Upper half of the rear cover of a robot's upper arm. It hides belts and turning wheels.

Datum: shoulder axis; u toward the tail, v up, depth rearward from the edge frame that the rim meets.

- The arm's outline, which the frame follows 0.2 mm inside, is a chain of tangents and arcs: R35 about (−250, 0), hollow R60 about (−16, 106), R30 about (84, 62), R14 about (174, 54), and a straight end at u = 188.
- A matching lower half meets this one along v = 0.
- Three posts with M3 threads end at depth 14.5: (−200, 20), (30, 50), (148, 66.5).
- Wheels turn up to depth 13.8. The forearm passes at depth 23.
- Round hubs stand through the cover: 63 mm across at (0, 0) and 40 mm at (−250, 0). The cover must come off with both in place.
- White. Handling loads only. 100 a year.

Because the hubs stay in place, the cover has to come on from the side. This half stops 0.5 mm short of the centre line and has half-round cut-outs there, 65 and 42 mm across, which leave 1 mm round each hub.

It is a shallow tray, vacuum-formed from ABS and routed. That suits 100 a year and a 473 mm long outline. The sides have 3° of draft to leave the form, and the outer edge is rounded 4 mm.

The depth follows from the posts. With a 1.5 mm wall and 16 mm overall, the floor lies on their ends at 14.5 mm while the rim meets the frame. Three M3 screws then pull the floor against solid metal and do not bend it. The turning wheels stay 0.7 mm away, and the forearm passes well clear of the screw heads.

The model, in CadQuery:

```python
"""Upper back top. x is the brief's u and z its depth, but y points down: y = -v."""

import math
import cadquery as cq

UPPER_LENGTH = 250
CLEARANCE = {2.5: 2.9, 3: 3.4, 4: 4.5, 5: 5.5, 8: 9}
SLIP = 0.04  # taken off a spigot that is pushed in by hand
DRAFT = 3
WALL, SHELL_EDGE, FRAME, FRONT_DEPTH = 1.5, 4, 2, 22
WINDOW_INSET, FRAME_INSET = 5.5, 0.2
UPPER_FRONT = 28
UPPER_REAR = -12
UPPER_SEAM = UPPER_FRONT - FRONT_DEPTH
UPPER_REAR_DEPTH = UPPER_SEAM - FRAME - UPPER_REAR
TAIL_CORNERS = [(-16, 106, -60), (84, 62, 30), (174, 54, 14)]  # centre and radius of each corner; a hollow one is negative
UPPER_OUTLINE = [(-UPPER_LENGTH, 0, 35), *[(u, -v, r) for u, v, r in TAIL_CORNERS], *TAIL_CORNERS[::-1]]
REAR_SEAM = 1
UPPER_REAR_SCREWS = [(-200, 20), (30, 50), (148, 66.5)]
SHOULDER_HUB = 63 - SLIP  # diameter
ELBOW_HUB = 40  # diameter
SHELL_GAP = 2
ELBOW_AXIS = (-UPPER_LENGTH, 0)


def wrap(circles, inset=0):
    """The outline of a band drawn anticlockwise round circles (x, y, radius); a negative radius is passed on its other side."""
    rings, runs = [(cq.Vector(x, y), r - inset) for x, y, r in circles], []
    for (a, ra), (b, rb) in zip(rings, rings[1:] + rings[:1]):
        along = b - a
        turn = math.atan2(along.y, along.x) - math.acos((ra - rb) / along.Length)
        out = cq.Vector(math.cos(turn), math.sin(turn))
        runs.append((a + out * ra, b + out * rb))
    band = cq.Workplane("XY").moveTo(runs[0][0].x, runs[0][0].y)
    for (_, q), (following, _) in zip(runs, runs[1:] + runs[:1]):
        band = band.lineTo(q.x, q.y).tangentArcPoint((following.x, following.y), relative=False)
    return band.close()


def tray_body(depth, inset=0):
    """A drafted tray with a rounded edge; its rim lies on z = 0."""
    return (
        wrap(UPPER_OUTLINE, inset)
        .extrude(depth - inset, taper=DRAFT)
        .faces(">Z")
        .edges()
        .fillet(SHELL_EDGE - inset)
    )


floor = UPPER_REAR_DEPTH - WALL

seat = wrap(UPPER_OUTLINE, WINDOW_INSET - FRAME_INSET).extrude(floor)
other_half = cq.Workplane("XY").box(800, 200, 100, centered=(True, False, True)).translate((0, -REAR_SEAM / 2, 0))
shoulder_opening = cq.Workplane("XY").circle((SHOULDER_HUB + SHELL_GAP) / 2).extrude(UPPER_REAR_DEPTH)
elbow_opening = cq.Workplane("XY").center(*ELBOW_AXIS).circle((ELBOW_HUB + SHELL_GAP) / 2).extrude(UPPER_REAR_DEPTH)
screw_holes = (
    cq.Workplane("XY")
    .workplane(offset=floor)
    .pushPoints([(x, -v) for x, v in UPPER_REAR_SCREWS])
    .circle(CLEARANCE[3] / 2)
    .extrude(WALL)
)

result = (
    tray_body(UPPER_REAR_DEPTH)
    .cut(tray_body(UPPER_REAR_DEPTH, WALL))
    .cut(other_half)
    .cut(seat)
    .cut(shoulder_opening)
    .cut(elbow_opening)
    .cut(screw_holes)
)
```
